A swivelling console turns on an upright M8 × 120 cap screw. The screw must squeeze the friction washers of the pivot without drawing the console's two plates together.

- The upper plate is 12.7 mm thick, with a 16 mm bore. The top friction washer, 16 mm across, ends 0.6 mm below its underside.
- Measured down from that washer's top, the lower plate begins at 101 mm and ends at 113.7 mm. It is threaded M8 right through, and another part lies against its underside.
- This part sits on the washer, in the upper bore, under the 13 mm screw head.
- The upper plate presses sideways on it with up to 850 N.
- It stays with the console and must fit by hand. 120 a year.

The screw head has to push on the washers through the upper plate, not on the plate. So the part is a ring that slides in the bore: 15.94 mm outside, 0.06 mm under the bore, and 8.2 mm inside for the screw.

The length is decided at the far end. The screw is 120 mm long and must not come out of the lower plate at 113.7 mm, so the ring has to be at least 6.3 mm. I make it 7 mm: the tip stops 0.7 mm short, and 12 mm of thread hold.

Of those 7 mm, 6.4 lie inside the upper plate. The side load gives 850 / (16 × 6.4) = 8 MPa, which is harmless.

It is turned from 303 stainless, which cuts cleanly and needs no coating that would eat up the fit, and then tumbled to take off the burrs.

The model, in OpenSCAD:

```openscad
// Wrist sleeve. Floats in the bore of the console's upper plate.

$fn = 96;

wrist_sleeve = [16, 7];

outside = wrist_sleeve[0] - 0.06;
bore = 8.2;
length = wrist_sleeve[1];

eps = 0.01;

difference() {
    cylinder(d = outside, h = length);
    translate([0, 0, -eps])
        cylinder(d = bore, h = length + 2 * eps);
}
```
